- Job: the middle gear between a motor and the brush roller of a robot vacuum. It always turns the same way, in grease.
- Axis: a fixed 2 mm steel pin. Heights count from the lower thrust boss; the upper boss is at 10.2 mm.
- Input: a motor pinion of module 0.6 with 15 teeth, 19.5 mm away, at 4.1 to 10 mm.
- Output: a gear of module 0.8 with 32 teeth, 18.4 mm away, at 0.2 to 5.2 mm. Above its teeth its shaft is 4.8 mm thick.
- Tooth form: 20 degree involute. Pinions are shifted out and wheels in by 0.3 module; backlash is 0.24 module a mesh.
- Peak: 0.12 N m at the output gear when the brush jams. Normal speed here is about 2,860 rpm.
- Quantity: 150,000 a year.

The two centre distances fix a 50-tooth wheel of module 0.6 and a 14-tooth pinion of module 0.8. Because the output gear lies low and the motor pinion reaches high, the large wheel goes on top.

- The wheel is 30.8 mm across and passes the output shaft with 0.6 mm to spare. It starts 0.5 mm above the output gear's teeth.
- At a jam the pinion's teeth carry 0.12 N m / 12.8 mm = 9.4 N. Over 5 mm of mesh, with a form factor of 0.25, that is about 9 MPa, low for acetal.
- Acetal also runs on the steel pin without a bush, and one injection moulding holds both gears true to each other.
- The wheel is cored from above to a 1.8 mm web, matching its 1.8 mm rim, so that it cools evenly.
- The bore has a 2.1 mm waist and opens slightly toward both ends for the cores.
- At 9.8 mm long, it floats by 0.4 mm between the bosses.

CAD program (build123d, mm):

```python
"""Roller step gear. z = 0 lies 2.4 mm below the lower thrust boss."""

import math
from build123d import *

DRAFT = 0.6  # degrees a side on hidden walls
LOW_Z, MID_Z, HIGH_Z = 2.6, 8.1, 12.4  # the gears' faces
SHIFT, BACKLASH = 0.3, 0.24  # in modules; the pinions are shifted out, the wheels in
ROLLER_STAGES = [(0.8, 14, 32), (0.6, 15, 50)]


def polar(r, angle, about=(0, 0)):
    return about[0] + r * math.cos(math.radians(angle)), about[1] + r * math.sin(math.radians(angle))


def lean(height, angle=DRAFT):
    return height * math.tan(math.radians(angle))


def disc(d, *spots):
    with BuildSketch() as sketch:
        with Locations(*(spots or [(0, 0)])):
            Circle(d / 2)
    return sketch.sketch


def prism(sketch, start, end, taper=DRAFT, axis="z", within=None):
    """The sketch drawn from start to end along an axis, narrowing by the taper. Across x it lies in (y, z), across y in (x, z)."""
    plane, sign = {"x": (Plane.YZ, 1), "y": (Plane.XZ, -1), "z": (Plane.XY, 1)}[axis]
    root, way = plane.offset(sign * start), plane.z_dir * sign * (end - start)
    solids = [Solid.extrude(root * face, way) for face in sketch.faces()]
    if taper:
        sides = lambda solid: [f for f in solid.faces() if abs(f.normal_at().dot(plane.z_dir)) < 0.5]
        solids = [solid.draft(sides(solid), Plane(root.origin, z_dir=way), taper) for solid in solids]
    return Compound([s for solid in solids for s in (solid & within).solids()] if within else solids)


def rise(*args, **words):
    """Adds a drafted wall, rib or boss to the piece in hand."""
    add(prism(*args, **words).solids())


def cut(*args, **words):
    """Cuts a drafted pocket or hole from its mouth inward."""
    add(prism(*args, **words).solids(), mode=Mode.SUBTRACT)


def teeth(module, count, shift):
    """An involute gear of 20 degrees with a tooth on +x."""
    pressure, pitch = math.radians(20), module * count / 2
    base, tip, root = pitch * math.cos(pressure), pitch + module * (1 + shift), pitch - module * (1.25 - shift)
    involute = lambda a: math.tan(a) - a
    half = lambda r: math.degrees((math.pi / 2 + 2 * shift * math.tan(pressure) - BACKLASH / 2) / count + involute(pressure) - involute(math.acos(min(base / r, 1))))
    start = max(base, root)
    with BuildLine() as tooth:
        for side in (-1, 1):
            ThreePointArc(*[polar(r, side * half(r)) for r in (start, (start + tip) / 2, tip)])
            if root < base:
                Line(polar(root, side * half(base)), polar(base, side * half(base)))
        Line(polar(tip, -half(tip)), polar(tip, half(tip)))
        Line(polar(root, half(start)), polar(root, 360 / count - half(start)))
    with BuildSketch() as gear:
        make_face([edge.moved(Rot(0, 0, 360 * k / count)) for k in range(count) for edge in tooth.edges()])
    return gear.sketch


def pinion(stage, z0, z1):
    rise(teeth(stage[0], stage[1], SHIFT), z0, z1, 0)


def gear_wheel(stage, z0, z1, hub):
    """A toothed rim on a web, cored from above."""
    module, _, count = stage
    rise(teeth(module, count, -SHIFT), z0, z1, 0)
    cut(disc(module * (count - 3.1) - 3.6) - disc(hub), z1, z0 + 1.8, 1)


def pin_bore(waist):
    """The bore of a gear that turns on a 2 mm pin, cored from both faces."""
    for face in (LOW_Z, HIGH_Z):
        cut(disc(2.1 + 2 * lean(abs(face - waist))), face, waist)


def step_gear(wheel_stage, pinion_stage):
    gear_wheel(wheel_stage, MID_Z, HIGH_Z, 6)
    pinion(pinion_stage, LOW_Z, MID_Z)
    pin_bore(7.5)


with BuildPart() as gear:
    step_gear(ROLLER_STAGES[1], ROLLER_STAGES[0])

result = gear.part
```
